In a prosthetic finger that is pushed closed and must then hold, this link joins the fixed base to the middle bone and gives the pawl something to catch. Its two 3 mm pins are fixed in the neighbours; with the finger straight, the second lies at (32.1, 12.2) mm from the first, and the cheeks stand 5.3 mm apart at the first and 5.6 mm at the second. Measured likewise, along the finger and toward its back, the return spring's coil, 10.2 mm across, lies round the knuckle at (2.4, 8) mm. The straight finger is stopped by a ramp on the bone that carries the pawl: it rises at 31°, passes 2.7 mm under the second pin's axis and meets the link's palm side. The pawl, whose nose can be cut to suit, slides about 8.7 mm along the back of the link while the knuckle bends from 8° to 71°; at least eight locks are wanted there, and near 90° the link must push the pawl clear by an adjustable amount. At worst the pawl presses with 5.5 kN, and the two pins with 5.2 and 1.9 kN, in water and grit; 400 a year.

The pawl's 5.5 kN decides the teeth. Square to the tooth faces, the pawl's 8.7 mm come to 7.2 mm. Ten locks in that make a pitch of 0.8 mm, with a rise of at least 0.5 mm. On a 5 mm wide link one tooth would see 2,200 MPa, so the nose gets two steps and two teeth share the load at 1,100 MPa. That needs 420 stainless at 46 HRC, which yields near 1,300 and is still tough. Eleven steps then give the ten locks, with roots of R0.2 to ease the notch.

The link is milled from bar, hardened, and ground in its 3.04 mm bores. Its eyes have radii of 2.85 and 2.7 mm, and it leaves 0.15 mm a side at the base. The body is cranked and still 5.6 mm deep under the last teeth.

A hole for an M2 set screw, leaning 25°, lets the tip push the pawl clear and be adjusted. Its palm-side mouth is plain at 2.1 mm, so no thread notches the stretched face.

The model, in build123d:

```python
"""Rack link. Its origin lies on the first pin's axis; the points below are measured from the knuckle, x along the straight finger and y to its back."""

import math
from itertools import accumulate
from build123d import *

RACK_FOOT = (-2.4, -8)
RACK_HEAD = (29.7, 4.2)
PIN = 3
RUN = 0.04
LEAD_IN = 0.3
RAMP_ANGLE = 31
RACK_W, RACK_FOOT_R, RACK_HEAD_R, RACK_EDGE, RACK_CRANK, RACK_CRANK_R = 2.5, 2.85, 2.7, 0.3, 14, 4  # 5.6 deep under the last teeth
LOCKS, TOOTH_PITCH, TOOTH_RISE, TOOTH_ROOT = 10, 0.8, 0.5, 0.2
TOP_CREST, TEETH_LEAN, TOP_LAND, TOP_RISES = (24.2, 5), -5, 1, (1, 0.85)  # on the back of the rack link
RELEASE_SCREW = 2
RELEASE_AT = (10.8, -0.85)
RELEASE_LEAN = 25
RELEASE_MOUTH = (2.1, 5)  # plain, so that no thread notches the stretched palm face: diameter, and where it ends from the tip


def polar(centre, radius, angle):
    return centre[0] + radius * math.cos(math.radians(angle)), centre[1] + radius * math.sin(math.radians(angle))


def bearing(a, b):
    return math.degrees(math.atan2(b[1] - a[1], b[0] - a[0]))


def frame_at(origin, angle=0):
    return Pos(*origin) * Rot(0, 0, angle)


def local(frame, point):
    return tuple((frame.inverse() * Pos(*point)).position)[:2]


AT_RACK = frame_at(RACK_FOOT)
AT_TEETH = frame_at(TOP_CREST, TEETH_LEAN)
AT_RELEASE = frame_at(RELEASE_AT, RELEASE_LEAN)


def outline(circles):
    """A face bounded by tangent lines and arcs round the circles."""
    ways = [bearing(a, b) - 90 + math.degrees(math.asin((ra - rb) / math.dist(a, b))) for (a, ra), (b, rb) in zip(circles, circles[1:] + circles[:1])]
    edges = []
    for k, (centre, r) in enumerate(circles):
        before, after, (following, next_r) = ways[k - 1], ways[k], circles[(k + 1) % len(circles)]
        turn = (after - before) % 360 if r > 0 else -((before - after) % 360)
        if r:
            edges.append(Edge.make_three_point_arc(*(polar(centre, r, before + turn * f) for f in (0, 0.5, 1))))
        edges.append(Edge.make_line(polar(centre, r, after), polar(following, next_r, after)))
    return Face(Wire(edges))


def side_plane(piece):
    """The finger's side plane, in a piece's own axes."""
    return Plane(piece.inverse())


def plan_plane(frame=Location(), y=0):
    """The plane of x and z of a frame at height y; its normal points to the palm."""
    return Plane(frame * Pos(0, y) * Plane.XZ.location)


def rims(part, beyond):
    """The edges between a link's outline and its two outer sides."""
    sides = [f for f in part.faces() if abs(f.normal_at().Z) > 0.5 and abs(f.center().Z) > beyond]
    edges = [e for f in sides for e in f.edges()]
    return [e for e in edges if sum(e.is_same(other) for other in edges) == 1]


def pin_hole(d, w):
    """A bore through a link of half width w, with a lead-in on both sides."""
    r, out = d / 2, d / 2 + LEAD_IN + 0.2
    points = [(0, -w - 0.2), (out, -w - 0.2), (r, LEAD_IN - w), (r, w - LEAD_IN), (out, w + 0.2), (0, w + 0.2)]
    return Solid.revolve(Face(Wire.make_polygon([(x, 0, z) for x, z in points])), 360, Axis.Z)


RACK_HOLES = [(RACK_FOOT, PIN + RUN, RACK_W), (RACK_HEAD, PIN + RUN, RACK_W)]


def tooth_roots():
    """The inside corners of the steps in the teeth's axes, from the land on which the pawl rests when the finger is straight."""
    rises = [*TOP_RISES, *[TOOTH_RISE] * (LOCKS + 1 - len(TOP_RISES))]
    return [(TOP_LAND, 0), *((-k * TOOTH_PITCH, -down) for k, down in enumerate(accumulate(rises)))]


def rack_outline():
    crank = polar(polar(RACK_HEAD, RACK_CRANK, RAMP_ANGLE + 180), RACK_CRANK_R - RACK_HEAD_R, RAMP_ANGLE + 90)
    return outline([(RACK_FOOT, RACK_FOOT_R), (crank, RACK_CRANK_R), (RACK_HEAD, RACK_HEAD_R), ((25.6, 3.9), 2), ((13.6, 1.3), -2),
                    ((11.6, -3.3), 2), ((5, 0.4), -5), ((-0.1, 0.1), -5.5)])


with BuildPart() as link:
    with BuildSketch(side_plane(AT_RACK)):
        add(rack_outline())
    extrude(amount=RACK_W, both=True)
    chamfer(rims(link.part, 1), RACK_EDGE)
    with BuildSketch(Plane(AT_RACK.inverse() * AT_TEETH)):
        with Locations(*tooth_roots()):
            RectangleRounded(4, 4, TOOTH_ROOT, align=(Align.MAX, Align.MIN))
    extrude(amount=RACK_W + 1, both=True, mode=Mode.SUBTRACT)
    with BuildSketch(plan_plane(AT_RACK.inverse() * AT_RELEASE)):
        Circle(RELEASE_SCREW / 2)
    with BuildSketch(plan_plane(AT_RACK.inverse() * AT_RELEASE, -RELEASE_MOUTH[1])):
        Circle(RELEASE_MOUTH[0] / 2)
    extrude(amount=10, mode=Mode.SUBTRACT)
    for at, d, w in RACK_HOLES:
        with Locations(local(AT_RACK, at)):
            add(pin_hole(d, w), mode=Mode.SUBTRACT)

result = link.part
```
